- Job: fixed foot of a robot arm, with room for its cable loop.
- Datum: floor plane and turning axis; x points rearward, y across.
- Floor: four M16 bolts on a 286 mm square; 8 mm dowels at x ±154, y ±121; M8 jacking screws at x ±121, y ±154.
- Reducer output above: 118 mm diameter, face at height 158, nine M10 threads on a 96 mm circle (three groups 120° apart, 23° pitch), screwed from below; 8 mm pin at radius 29.5.
- Turning skirt: its seal lip runs on 326 mm diameter, heights 183 to 190.
- Two 26 mm conduits roll round the axis at radii 106 and 140, under a ceiling at height 220.
- In the ring: one clamp for both conduits on the pedestal, M6 at height 75, 22° from the rear toward -y; three slide sheets on the floor, their middles 100°, 190° and 280° from the rear toward -y, each with two M6 80° apart at radius 123.
- Old grease leaves through the middle of the reducer's output: M10x1 fitting from below, 8 mm tube out through the pedestal's rear at height 42.
- Earth terminal: M5, facing rearward at x = 165, y = -76, height 117.
- Connector box: vertical face at x = 172, six M6 at y ±100, heights 37, 85, 133; its cable opening is 170 × 92, centred at height 80.
- End stop on that face, height 162.5: M8 at y ±18.5 and ±32.5, 8 mm dowels at ±8; 5.7 kN sideways.
- Peak loads: 1,480 N m tilting, 1,029 N m turning.
- IP54; 1,000 a year.

The base doesn't move, so weight matters little and grey iron, sand cast, is the cheap way to a stiff foot with a deep ring inside. A central pedestal carries the reducer, and the conduits roll in the ring between it and the drum.

The pedestal is 160 mm across with a 12 mm wall. At 1,480 N m it sees about 8 MPa away from its holes. It is open below, so the nine M10 screws can be driven from there.

The drum's bore of 318 mm leaves 6 mm outside the outer conduit. Its wall tapers from about 11 to 7 mm, and 4 mm remains behind the seal track. A 30° lead-in on the track lets the lip slide on as the turret is lowered.

Only four 96 mm pads touch the floor, so the rest of the foot's underside stays as cast. The rear neck gives one vertical face for both the box and the end stop. A 170 × 92 mm window passes the cables and gives access to their clamp. Four drains keep the ring dry.

CAD program (CadQuery, mm):

```python
"""Base."""

import math
import cadquery as cq

X, Y, Z = (1, 0, 0), (0, 1, 0), (0, 0, 1)
DRAFT, LEAST_DRAFT, STOCK, LEAD_IN = 1.5, 1.1, 2.5, 0.5
PITCH = {5: 0.8, 6: 1, 8: 1.25}
OUTPUT, OUTPUT_CIRCLE, OUTPUT_CLEARANCE, OUTPUT_HEAD = 118, 96, 11, 16  # the reducer's carrier and its M10 screws
OUTPUT_FACE = 32
OUTPUT_SPIGOT = 6
OUTPUT_PLATE = 18
DOWEL, DOWEL_OUT = (8, 16), 5  # a diamond pin of this size clocks a carrier, once the spigot has entered
FOOT, FOOT_TOP, FOOT_PAD, FOOT_RELIEF = 342, 18, 96, 3
ANCHOR, ANCHOR_HOLE, ANCHOR_SEAT = 143, 18, 30  # M16 anchor bolts on a square of 286
FOOT_PIN = (154, 121)
DRUM_RADIUS, DRUM_TOP, DRUM_BORE, DRUM_FLOOR = 169.8, 190, 159, 16
PEDESTAL, PEDESTAL_BORE = 80, 68
NECK_FACE, NECK_WIDTH, NECK_TOP = 172, 232, 150
WINDOW, WINDOW_Z = (170, 92), 80
BOX_Z = 85
BASE_EARTH, EARTH_PAD, EARTH_STOCK = (165, -76, 117), 20, 2
STOP_BLOCK = (28, 80, 15)
STOP_SCREWS = (18.5, 32.5)
STOP_PIN_PITCH = 16
STOP_AT = (188, 0, 170)
LANES = (106, 140)
TWIN_CLAMP = (64, 24, 30)
BASE_CLAMP = -22
FLOOR_START = -60
SLIDE_PITCH = 90
SLIDE_SCREWS = 80
BASE_CLAMP_Z = 75
BASE_CLAMP_PAD = 4
OUTLET_Z = 42
TUBE_GROMMET = 16
SKIRT_BOTTOM = 183
REDUCER_1_FACE = 190
SKIRT_SEAL = (326, 338, 7)
TRACK_LEAD = 3


def plane(origin, up, across=X):
    return cq.Plane(origin, across, up)


def polar(radius, angle):
    return (radius * math.cos(math.radians(angle)), radius * math.sin(math.radians(angle)))


def circle_of(count, diameter, start=0.0):
    return [polar(diameter / 2, start + 360 * k / count) for k in range(count)]


def corners(x, y):
    return [(i * x, j * y) for i, j in ((1, 1), (-1, 1), (-1, -1), (1, -1))]


def slide_angles(start, count):
    """The middles of the slide sheets, from the angle of their first screw."""
    return [start - SLIDE_SCREWS / 2 - k * SLIDE_PITCH for k in range(count)]


def slide_holes(angles):
    return [polar(sum(LANES) / 2, a + way * SLIDE_SCREWS / 2) for a in angles for way in (1, -1)]


FLOOR_SLIDES = slide_angles(FLOOR_START, 3)
NECK_HOLES = [(y, z) for y in (-100, 100) for z in (-48, 0, 48)]
STOP_HOLES, STOP_PINS = [(way * y, 0) for way in (1, -1) for y in STOP_SCREWS], circle_of(2, STOP_PIN_PITCH)
DRAINS = circle_of(4, 183)
OUTPUT_HOLES = [polar(OUTPUT_CIRCLE / 2, post + k) for post in (0, 120, 240) for k in (-23, 0, 23)]


def tap_drill(d, depth, pitch=None):
    """Diameter and depth of the hole that is drilled for a thread."""
    pitch = pitch or PITCH[d]
    return round(d - pitch + 0.001, 1), depth + 2.5 * pitch


def drill_point(d):
    return d / 2 / math.tan(math.radians(59))


def turned(points):
    """A solid of revolution about z from (radius, z) corners."""
    return cq.Workplane("XZ").polyline(points).close().revolve(360, (0, 0, 0), (0, 1, 0))


def oblong(width, height, radius):
    return cq.Sketch().rect(width, height).vertices().fillet(radius)


def drilled(d, depth):
    return turned([(0, 0), (d / 2, 0), (d / 2, -depth), (0, -depth - drill_point(d))])


def tapped(d, depth, pitch=None):
    drill, deep = tap_drill(d, depth, pitch)
    return turned([(0, 0), (d / 2, 0), (d / 2, -depth), (drill / 2, -depth), (drill / 2, -deep), (0, -deep - drill_point(drill))])


def holes(seat, points, tool):
    """The same hole at each of these points of a seat."""
    shape = tool.val()
    return cq.Workplane(seat).pushPoints(points).eachpoint(lambda loc: shape.moved(loc), True)


CARRIER_FACE = REDUCER_1_FACE - OUTPUT_FACE
CARRIER_BACK = CARRIER_FACE - OUTPUT_PLATE
STOP_Z = STOP_AT[2] - STOP_BLOCK[2] / 2
GROUND = plane((0, 0, FOOT_RELIEF), Z)
BASE_REAR = plane((NECK_FACE, 0, BOX_Z), X, Y)
BASE_STUD = plane(BASE_EARTH, X, Y)
STOP_FACE = plane((NECK_FACE, 0, STOP_Z), X, Y)
BASE_CLAMP_SEAT = plane((*polar(PEDESTAL + BASE_CLAMP_PAD, BASE_CLAMP), BASE_CLAMP_Z), (*polar(1, BASE_CLAMP), 0), Z)  # it faces the window

# drum and foot
skin = (
    turned([(0, FOOT_RELIEF), (DRUM_RADIUS + 6, FOOT_RELIEF), (DRUM_RADIUS + 6, FOOT_TOP), (DRUM_RADIUS, FOOT_TOP),
            (DRUM_RADIUS - 3.4, DRUM_TOP), (0, DRUM_TOP)])
    .edges("%CIRCLE")
    .filter(lambda e: abs(e.radius() - DRUM_RADIUS) < 0.01)
    .fillet(4)
    .intersect(cq.Workplane("XY").box(FOOT - 2, FOOT - 2, DRUM_TOP, centered=(True, True, False)))
    .union(cq.Workplane(GROUND).placeSketch(oblong(FOOT, FOOT, 7)).extrude(FOOT_TOP - FOOT_RELIEF, taper=DRAFT))
)
foot_pad = (
    cq.Workplane("XY")
    .placeSketch(oblong(FOOT_PAD, FOOT_PAD, 7))
    .extrude(FOOT_RELIEF, taper=DRAFT)
    .mirror("XY")
)
for x, y in corners(FOOT / 2 - FOOT_PAD / 2, FOOT / 2 - FOOT_PAD / 2):
    skin = skin.union(foot_pad.translate((x, y, FOOT_RELIEF)))

# neck, with the block that carries the stop
stop_block = (
    cq.Workplane(GROUND)
    .center(NECK_FACE - 5, 0)
    .rect(50, STOP_BLOCK[1] + 8)
    .extrude(STOP_AT[2] - 1 - FOOT_RELIEF, taper=LEAST_DRAFT)
)
neck = (
    cq.Workplane(GROUND)
    .center(NECK_FACE - 40, 0)
    .rect(110, NECK_WIDTH)
    .extrude(NECK_TOP - FOOT_RELIEF, taper=LEAST_DRAFT)
    .faces(">Z")
    .edges("|X")
    .fillet(2.5)
    .union(stop_block)
    .cut(cq.Workplane("YZ", origin=(NECK_FACE + STOCK, 0, 0)).rect(400, 400).extrude(50))
)
# the corners between the neck's sides and the drum
skin = (
    skin.union(neck)
    .edges()
    .filter(lambda e: 110 < e.Center().x < 150 and abs(e.Center().y) > 100 and e.Length() > 100)
    .fillet(5)
)

# room round the pedestal, with the carrier's seat on top of it
top = CARRIER_FACE + OUTPUT_SPIGOT
clamp_pad = cq.Workplane(BASE_CLAMP_SEAT).placeSketch(oblong(TWIN_CLAMP[0] + 4, TWIN_CLAMP[1] + 4, 6)).extrude(-10)
room = (
    turned([(0, CARRIER_FACE), (OUTPUT / 2, CARRIER_FACE), (OUTPUT / 2, top - LEAD_IN), (OUTPUT / 2 + LEAD_IN, top), (PEDESTAL, top),
            (PEDESTAL, DRUM_FLOOR), (DRUM_BORE, DRUM_FLOOR), (DRUM_BORE, DRUM_TOP + 1), (0, DRUM_TOP + 1)])
    .faces("<Z")
    .edges()
    .fillet(6)
    .cut(clamp_pad)
    .edges()
    .filter(lambda e: all(abs(math.hypot(p.x, p.y) - PEDESTAL) < 0.01 and abs(p.z - BASE_CLAMP_Z) < 36
                          for p in (e.startPoint(), e.endPoint())))
    .fillet(2)
)
window = cq.Workplane("YZ", origin=(110, 0, WINDOW_Z)).placeSketch(oblong(*WINDOW, 12)).extrude(NECK_FACE + STOCK + 1 - 110)
earth_boss = cq.Workplane(BASE_STUD).workplane(offset=-22).circle(EARTH_PAD / 2).extrude(22 + EARTH_STOCK)
room = room.union(window).cut(earth_boss)

ceiling = CARRIER_BACK - STOCK
pedestal_bore = (
    cq.Workplane("XY", origin=(0, 0, FOOT_RELIEF - 1))
    .circle(PEDESTAL_BORE)
    .extrude(ceiling - FOOT_RELIEF + 1)
    .faces(">Z")
    .edges()
    .fillet(8)
)
base = skin.cut(room).cut(pedestal_bore)

# machining
floor, foot_bottom, foot_top = plane((0, 0, DRUM_FLOOR), Z), plane((0, 0, 0), (0, 0, -1)), plane((0, 0, FOOT_TOP - 1.5), Z)
carrier_face, carrier_back = plane((0, 0, CARRIER_FACE), Z), plane((0, 0, CARRIER_BACK), (0, 0, -1))
track = SKIRT_SEAL[0] / 2
features = [
    # drains
    holes(floor, DRAINS, drilled(8, DRUM_FLOOR)),
    # slide screws
    holes(floor, slide_holes(FLOOR_SLIDES), tapped(6, DRUM_FLOOR - FOOT_RELIEF + 2)),
    # grommet
    cq.Workplane("YZ", origin=(PEDESTAL_BORE - 1, 0, OUTLET_Z)).circle(TUBE_GROMMET / 2).extrude(PEDESTAL - PEDESTAL_BORE + 2),
    # clamp screw
    holes(BASE_CLAMP_SEAT, [(0, 0)], tapped(6, PEDESTAL + BASE_CLAMP_PAD - PEDESTAL_BORE + 2)),
    # anchor holes
    holes(foot_bottom, corners(ANCHOR, ANCHOR), drilled(ANCHOR_HOLE, FOOT_TOP + 1)),
    # dowel holes
    holes(foot_bottom, corners(*FOOT_PIN), drilled(8, FOOT_TOP + 1)),
    # jacking threads
    holes(foot_bottom, corners(*FOOT_PIN[::-1]), tapped(8, FOOT_TOP + 3)),
    # screw seats
    cq.Workplane(carrier_back).circle((OUTPUT_CIRCLE + OUTPUT_HEAD + 3) / 2).extrude(STOCK + 1),
    # grease outlet
    holes(carrier_back, [(0, 0)], tapped(10, OUTPUT_PLATE + 2, 1)),
    # seal track, with a 30 degree lead-in
    turned([(track, SKIRT_BOTTOM - 1), (track + 21, SKIRT_BOTTOM - 1), (track + 21, DRUM_TOP),
            (track - TRACK_LEAD * math.tan(math.radians(30)), DRUM_TOP), (track, DRUM_TOP - TRACK_LEAD)]),
    # carrier screws
    holes(carrier_face, OUTPUT_HOLES, drilled(OUTPUT_CLEARANCE, OUTPUT_PLATE + 1)),
    # carrier dowel
    holes(carrier_face, [(OUTPUT / 4, 0)], drilled(DOWEL[0], DOWEL[1] - DOWEL_OUT + 0.5)),
    # anchor seats
    cq.Workplane(foot_top).pushPoints(corners(ANCHOR, ANCHOR)).circle(ANCHOR_SEAT / 2).extrude(2.5),
    # neck face
    cq.Workplane("YZ", origin=(NECK_FACE, 0, 0)).rect(260, 400).extrude(STOCK + 1),
    # box screws
    holes(BASE_REAR, NECK_HOLES, tapped(6, 14)),
    # stop screws
    holes(STOP_FACE, STOP_HOLES, tapped(8, 20.5)),
    # stop dowels
    holes(STOP_FACE, STOP_PINS, drilled(DOWEL[0], DOWEL[1] / 2 + 0.5)),
    # earth face, left bare
    cq.Workplane(BASE_STUD).circle((EARTH_PAD + 2) / 2).extrude(8),
    # earth screw
    holes(BASE_STUD, [(0, 0)], tapped(5, 10)),
]
for feature in features:
    base = base.cut(feature, clean=False)

result = base
```
